The hub joins a robot's hand to its wrist. In mm: origin on the wrist axis, y back, depth counted down from the wrist frame's underside.

- Frame's foot: a round spigot, 39.1 diameter, 10 deep, centred at y 6, split by a 24 wide slot that runs front to back. It has three radial M3 inserts at depth 4.5, at 155°, 205° and 335° from +x toward +y.
- Two pivot caps, 24 diameter and 4.8 high, hang from the frame, at y 0 and at x -0.9, y 25.
- Hand: a 6 pilot hole and two M3 studs on a 14.6 circle, all centred on the wrist axis, studs front and back.
- The hand's leads must pass up through the hub and leave at the back.
- The hand must not turn on the frame.
- Short pull of 100 N downward; 0.15 kg in use. 100 a year.

A cup over the spigot is the simplest joint here, so the hub shares the spigot's centre, 6 mm behind the wrist axis, while the hand's pilot and studs stay on that axis. It is 46 mm across with a 39.4 mm bore, which leaves a 3.3 mm wall for the countersunk radial screws. The pull puts about half its force, 50 N, on the one that stands alone at 335°. Two keys on the floor rise between the spigot's halves and set the angle.

The front cap fits inside the bore; the rear one stands partly outside, so the wall is relieved for it.

It is printed in PETG on the face that takes the hand, which comes out flat. The studs are M3 screws put in from above, with their heads sunk in the 5.5 mm floor. A pull on the hand therefore draws the heads into the floor, and short inserts below lock them. A 12 mm hole and a 14 mm wide window at the back pass the leads.

CAD program (FreeCAD, mm):

```python
"""Hub. The cup that takes the hand. It stands behind the wrist axis, round the frame's spigot; the hand's pilot and studs are centred on that axis.

Here the wrist axis is at x = 0, y = -3, and the wrist frame's underside at z = -99; z points up.
"""

import math
import FreeCAD as App
import Part
from FreeCAD import Vector

TWIST_Y = -3  # the wrist axis
M3, M3_CLEAR, M3_HEAD, M3_HEAD_HEIGHT = 3, 3.4, 5.5, 1.65  # ISO 7046
M3_INSERT_HOLE = 4
SMALL_WIDTH = 5
LEAD_IN = 0.4
CAP_D = 24
CAP_HEIGHT = 4.8
SINK = 1.8
LIP = 1.2
SEAT_BOTTOM = SINK + SMALL_WIDTH
WALL = SEAT_BOTTOM + LIP  # thickness of the wrist frame's lower plate
CRANK = 25
TWIST_LEVER = 92
FLOOR_TOP = -91
HUB_D, HUB_BORE, HUB_Y, HUB_TOP, HUB_END, HUB_FLOOR = 46, 39.4, 3, -99, -116.4, 5.5
HUB_HOLE, HUB_HOLE_Y, HUB_WINDOW, HUB_KEY, SPIGOT_GAP = 12, 15, 14, (2, 4.5), 24  # the way of the hand's leads; the keys between the spigot's halves
HUB_SCREW_Z, HUB_SCREW_ANGLES = -103.5, (155, 205, 335)
HAND_PCD, HAND_SCREWS, HAND_INSERT, HAND_PILOT = 14.6, (90, 270), 3, 6  # about the wrist axis
RIB_GAP = 0.15


def polar(radius, degrees, centre=(0, 0)):
    return (centre[0] + radius * math.cos(math.radians(degrees)), centre[1] + radius * math.sin(math.radians(degrees)))


def at(origin, z_dir=(0, 0, 1)):
    return App.Placement(Vector(*origin), App.Rotation(Vector(0, 0, 1), Vector(*z_dir)))


def turned(*points):
    """The solid of the profile (radius, z) about z."""
    corners = [Vector(r, 0, z) for r, z in points]
    face = Part.Face(Part.makePolygon(corners + corners[:1]))
    return face.revolve(Vector(0, 0, 0), Vector(0, 0, 1), 360)


def placed(tool, places):
    return [tool.transformed(place.toMatrix()) for place in places]


def countersink(depth, above=0.5):
    """For an M3 countersunk head whose top lies at z = 0."""
    rim = M3_HEAD / 2 + 0.25
    cone = M3_HEAD_HEIGHT + M3 / 2
    return turned((0, above), (rim, above), (rim, rim - cone), (M3_CLEAR / 2, M3_CLEAR / 2 - cone), (M3_CLEAR / 2, -depth), (0, -depth))


def insert_hole(depth):
    r = M3_INSERT_HOLE / 2
    return turned((0, 0), (r + 0.3, 0), (r, -0.3), (r, -depth), (0, -depth))


floor = HUB_END + HUB_FLOOR

TWIST_PIN = polar(CRANK, TWIST_LEVER, (0, TWIST_Y))
TWIST_SEAT = at((0, TWIST_Y, FLOOR_TOP - WALL), (0, 0, -1))
TWIST_PIN_SEAT = at((*TWIST_PIN, FLOOR_TOP - WALL), (0, 0, -1))
HUB_SCREWS = [at((*polar(HUB_D / 2 - 0.3, a, (0, HUB_Y)), HUB_SCREW_Z), (*polar(1, a), 0)) for a in HUB_SCREW_ANGLES]
HAND_STUDS = [at((*polar(HAND_PCD / 2, a, (0, TWIST_Y)), floor)) for a in HAND_SCREWS]
HAND_INSERTS = [at((*polar(HAND_PCD / 2, a, (0, TWIST_Y)), HUB_END), (0, 0, -1)) for a in HAND_SCREWS]

hub = turned((0, HUB_END), (HUB_D / 2 - 0.6, HUB_END), (HUB_D / 2, HUB_END + 0.6), (HUB_D / 2, HUB_TOP), (HUB_BORE / 2 + 0.6, HUB_TOP), (HUB_BORE / 2, HUB_TOP - 0.6),
             (HUB_BORE / 2, floor), (0, floor))
top_rim = [e for e in hub.Edges if isinstance(e.Curve, Part.Circle)
           and abs(e.Curve.Radius - HUB_D / 2) < 1e-4 and abs(e.Curve.Center.z - HUB_TOP) < 1e-4]
hub = hub.makeFillet(1, top_rim).translated(Vector(0, HUB_Y, 0))

keys = []
for side in (-1, 1):
    x, (width, height) = SPIGOT_GAP / 2 - RIB_GAP, HUB_KEY
    corners = [Vector(side * u, HUB_Y - HUB_BORE / 2 + 2, v)
               for u, v in ((x - width, floor), (x, floor), (x, floor + height - 0.6), (x - 0.6, floor + height), (x - width, floor + height))]
    key = Part.Face(Part.makePolygon(corners + corners[:1]))
    keys.append(key.extrude(Vector(0, HUB_BORE - 4, 0)))
hub = hub.fuse(keys).removeSplitter()

seat = Part.makeCylinder((CAP_D + 1.5) / 2, CAP_HEIGHT + 2, Vector(0, 0, -1))
hub = hub.cut(placed(seat, [TWIST_SEAT, TWIST_PIN_SEAT]))

pilot = turned((0, HUB_END), (HAND_PILOT / 2 + LEAD_IN, HUB_END), (HAND_PILOT / 2, HUB_END + LEAD_IN), (HAND_PILOT / 2, floor), (0, floor))
hub = hub.cut(pilot.translated(Vector(0, TWIST_Y, 0)))

# the hand's leads come up through the floor and leave at the back, under the rear cap
hub = hub.cut(Part.makeCylinder(HUB_HOLE / 2, HUB_FLOOR, Vector(0, HUB_HOLE_Y, HUB_END)))
hub = hub.cut(Part.makeBox(HUB_WINDOW, HUB_Y + HUB_D - HUB_HOLE_Y, HUB_TOP - floor, Vector(-HUB_WINDOW / 2, HUB_HOLE_Y, floor)))

hub = hub.cut(placed(countersink(8, 2), HUB_SCREWS))
hub = hub.cut(placed(countersink(HUB_FLOOR), HAND_STUDS))
hub = hub.cut(placed(insert_hole(HAND_INSERT), HAND_INSERTS))

result = hub.removeSplitter()
Part.show(result)
```
